This is the fixed half of a gimbal axis; a camera drone has three, so 450 a year. Datum: its mounting face on the axis, z toward the turning half.

It stands on an arm or on the camera's housing, over a pocket of at least 29.03, held by four M2.5 screws from below on a 34 circle. It carries:

- a stator, bore 19.04, from z 7.7 to 15.7, with leads passing down at radius 12;
- two bearings 10 x 15 x 4, centred at z 6.5 and 15.5, pushed apart by a wave spring 14.8 across and 1.5 high, at 35 N;
- a round driver board, 27.4 across and 1.2 thick, upper face at z 0.4, with chips up to 1.5 high on it.

The turning bell is 41 across and starts at z 7. Its 2 mm stop pins, on a 9.2 radius, reach down to z 16 and need something to hit. Torque peaks at 0.3 N m, and a hard landing adds 35 N along the axis. Damp air.

Both bearings and the stator must share one axis, so one piece carries them all, milled from 6061-T6 and anodised.

A flange 41 mm across and 6.5 mm thick takes the M2.5 threads. A 29 mm spigot centres it in its pocket. From the flange rises a 19 mm tube with 2 mm of wall, and a shoulder at z 7.7 seats the stator.

Inside, a lip from z 8.5 to 12 parts the bearing seats. The lower bearing bears on it from below, and the spring stands on it and pushes the upper one away. The seats are 15.02 mm, which leaves room for retaining compound.

The tube ends at z 15.7, below the stop pins, except for a lug 3 mm wide. A pin meets it with 0.3/0.0092 = 33 N at peak torque. The upper bearing's lower 2.2 mm is still fully enclosed.

The underside is recessed for the board and, 2 mm deep, for its chips. A 2.5 mm hole passes the stator leads.

CAD program (FreeCAD, mm):

```python
"""Drive base."""

import math
import FreeCAD as App
import Part
from FreeCAD import Vector

GLUE_GAP = 0.1  # play in bonded seats
PIN_LEAD_IN = 0.3  # chamfer of pins and their holes
DRIVE_D = 41
DRIVE_FLANGE = 6.5
DRIVE_TUBE_D = 19
DRIVE_TUBE_Z = 17.5
DRIVE_LIP_Z = (8.5, 12)  # between the two bearings
DRIVE_LIP_D = 13.2
DRIVE_RECESS = (26.6, 2)  # diameter and depth, for the driver's chips
DRIVER, DRIVER_Z = (27.4, 8, 1.2), 0.4  # the driver board, and its seat
BASE_SPIGOT = (29, 1.5)
STOP_LUG = 3
DRIVE_STACK = (7.7, 15.7)  # from z, to z
DRIVE_BASE_PCD = 34
DRIVE_LEAD_R = 12
DRIVE_LEAD_D = 2.5
DRIVE_BEARING = (10, 15, 4)
DRIVE_SEAT_D = DRIVE_BEARING[1] + 0.02  # for retaining compound


def sin(degrees):
    return math.sin(math.radians(degrees))


def cos(degrees):
    return math.cos(math.radians(degrees))


def circle_of(diameter, count=4, start=45):
    return [(diameter / 2 * cos(start + 360 * k / count), diameter / 2 * sin(start + 360 * k / count)) for k in range(count)]


def half_section(corners):
    """Radius and height, to be revolved about z."""
    points = [Vector(x, 0, z) for x, z in corners]
    return Part.Face(Part.makePolygon(points + points[:1]))


# Carries the stator, the driver board, and a bearing on each side of a lip
r, tube, seat, lip, board = DRIVE_D / 2, DRIVE_TUBE_D / 2, DRIVE_SEAT_D / 2, DRIVE_LIP_D / 2, (DRIVER[0] + GLUE_GAP) / 2
recess, depth, spigot, under = DRIVE_RECESS[0] / 2, DRIVE_RECESS[1], BASE_SPIGOT[0] / 2, -BASE_SPIGOT[1]
base = half_section([(board, under), (spigot - PIN_LEAD_IN, under), (spigot, under + PIN_LEAD_IN), (spigot, 0), (r - 0.4, 0), (r, 0.4),
                     (r, DRIVE_FLANGE), (tube + 1, DRIVE_FLANGE), (tube + 1, DRIVE_STACK[0]), (tube, DRIVE_STACK[0]), (tube, DRIVE_TUBE_Z),
                     (seat, DRIVE_TUBE_Z), (seat, DRIVE_LIP_Z[1]), (lip, DRIVE_LIP_Z[1]), (lip, DRIVE_LIP_Z[0]), (seat, DRIVE_LIP_Z[0]),
                     (seat, depth + 0.4), (seat + 0.4, depth), (recess, depth), (recess, DRIVER_Z), (board, DRIVER_Z)])
base = base.revolve(Vector(0, 0, 0), Vector(0, 0, 1), 360)

# all but the stop lug
lug_height = DRIVE_TUBE_Z - DRIVE_STACK[1]
around_lug = Part.makeCylinder(tube + 1, lug_height, Vector(0, 0, DRIVE_STACK[1]))
around_lug = around_lug.cut(Part.makeBox(r, STOP_LUG, lug_height, Vector(0, -STOP_LUG / 2, DRIVE_STACK[1])))
base = base.cut(around_lug)

holes = [Part.makeCylinder(2.5 / 2, DRIVE_FLANGE, Vector(x, y, 0)) for x, y in circle_of(DRIVE_BASE_PCD)]  # M2.5
holes.append(Part.makeCylinder(DRIVE_LEAD_D / 2, DRIVE_FLANGE - depth, Vector(DRIVE_LEAD_R, 0, depth)))  # stator leads
base = base.cut(holes)

result = base.removeSplitter()
Part.show(result)
```
